A locknut at the rear of a spindle has to clamp bearings that sit 235 mm further forward, and this part carries the force between them while turning at up to 3,000 rpm; the yearly need is 150. From the bearing's face, the shaft inside it measures 90.003 mm over the first 9 mm, 89 mm from 10 to 209 mm and 89.98 mm from 210 to 229 mm. The bearing's inner ring is 106 mm outside, the nut's face reaches 111 mm, a stationary sleeve bored 106.8 mm surrounds all but the last millimetre, and the shop's boring bars hold size to about 230 mm.

If the ends are not parallel, the nut bends the shaft and the tool runs out. So the tube is turned from C45, stress relieved, and ground on both ends.

It touches the shaft only where the shaft is ground. Two lands, each 30 mm long and ground to 90.05 mm, sit at the ends; the front one covers the last 9 mm of the bearing seat and the rear one the pilot at 210 to 229 mm. Between them the bore is relieved to 91 mm, with tapered run-outs that let the tube slide on without catching. At 235 mm it is too long to bore from one side, but each land is easily reached from its own end.

The outside is 106 mm, as on the inner ring, which leaves 0.4 mm a side to the sleeve.

The model, in OpenSCAD:

```openscad
// Spacer tube.

$fn = 360;

BEARING_BORE = 90;
INNER_RING_D = 106;
SPACER_BORE = BEARING_BORE + 0.05;  // slides over the bearing seat
TUBE_RELIEF_D = 91;
TUBE_LAND = 30;  // the spacer tube bears on a land at each end
SLEEVE_L = 234;
SLEEVE_GAP = 1;
LEAD_IN_L = 2.2;
EDGE = 0.5;
TUBE_L = SLEEVE_L + SLEEVE_GAP;
eps = 0.1;

// Section of a plain ring with all four edges broken.
module ring_section(outside, bore, height) {
    ri = bore / 2;
    ro = outside / 2;
    polygon([
        [ri + EDGE, 0], [ro - EDGE, 0],
        [ro, EDGE], [ro, height - EDGE],
        [ro - EDGE, height], [ri + EDGE, height],
        [ri, height - EDGE], [ri, EDGE]
    ]);
}

// Relief between the lands, with a lead-in at each end.
module relief_section() {
    bore = SPACER_BORE / 2;
    relief = TUBE_RELIEF_D / 2;
    start = TUBE_LAND;
    end = TUBE_L - TUBE_LAND;
    polygon([
        [bore - eps, start], [bore, start],
        [relief, start + LEAD_IN_L], [relief, end - LEAD_IN_L],
        [bore, end], [bore - eps, end]
    ]);
}

rotate_extrude()
    difference() {
        ring_section(INNER_RING_D, SPACER_BORE, TUBE_L);
        relief_section();
    }
```
